- Carries a roll of stretch film and lets it turn on a fixed upright steel spindle of 25 mm.
- Below: a cork friction disc, 108 mm across, whose top is the datum. The roll's weight on it brakes the film.
- Roll: up to 20 kg, 500 mm wide, with cardboard cores of 75 or 76 mm bore.
- The film's lower edge must lie 11 to 25 mm above the datum, to run fully on the rollers beside it.
- Above: an aluminium tube of 50 mm begins at 43. Its end is bored to 45 mm, 16 deep, and turns with this part.
- Turns at up to about 80 rpm. No oil may reach the film.
- Needed: 200 a year.

Acetal slides on steel without oil, so the plug is its own bearing, with 0.4 mm of play on the spindle. At 200 a year it is turned from bar; a mould wouldn't pay.

A flange of 110 mm covers the cork disc and carries the core at 16 mm, so the film's edge starts inside its band. Above it the plug tapers from 75.9 to 72 mm over 27 mm. A 76 mm core drops to the flange with 0.1 mm of play. A 75 mm core stops on the taper about 6 mm higher, at 22, still within the 25 allowed. Both are centred without loose adapters.

The top is a spigot, 15 mm long and 0.09 mm larger than the tube's bore. Pressed in, it makes tube and plug turn as one.

The model, in CadQuery:

```python
"""Lower plug. z = 0 is the cork disc's underside, 2 mm below the datum on its top."""

import cadquery as cq

CORE_D = 76
ROLL_Z = 18
ROLL_PIN_D = 25
ROLL_TUBE_SEAT = 45
PLUG_BORE = ROLL_PIN_D + 0.4
PLUG_SPIGOT = ROLL_TUBE_SEAT + 0.09

result = (
    cq.Workplane("XZ")
    .polyline([
        (PLUG_BORE / 2, 2),
        (110 / 2, 2),
        (110 / 2, ROLL_Z),
        ((CORE_D - 0.1) / 2, ROLL_Z),
        ((CORE_D - 4) / 2, 45),
        (PLUG_SPIGOT / 2, 45),
        (PLUG_SPIGOT / 2, 60),
        (PLUG_BORE / 2, 60),
    ])
    .close()
    .revolve(360, (0, 0, 0), (0, 1, 0))
    # Both rims of the flange, both ends of the bore, the spigot's tip
    .edges(cq.selectors.RadiusNthSelector(-1)).chamfer(1)
    .edges(cq.selectors.RadiusNthSelector(0)).chamfer(1)
    .faces(">Z").edges(cq.selectors.RadiusNthSelector(-1)).chamfer(1)
)
```
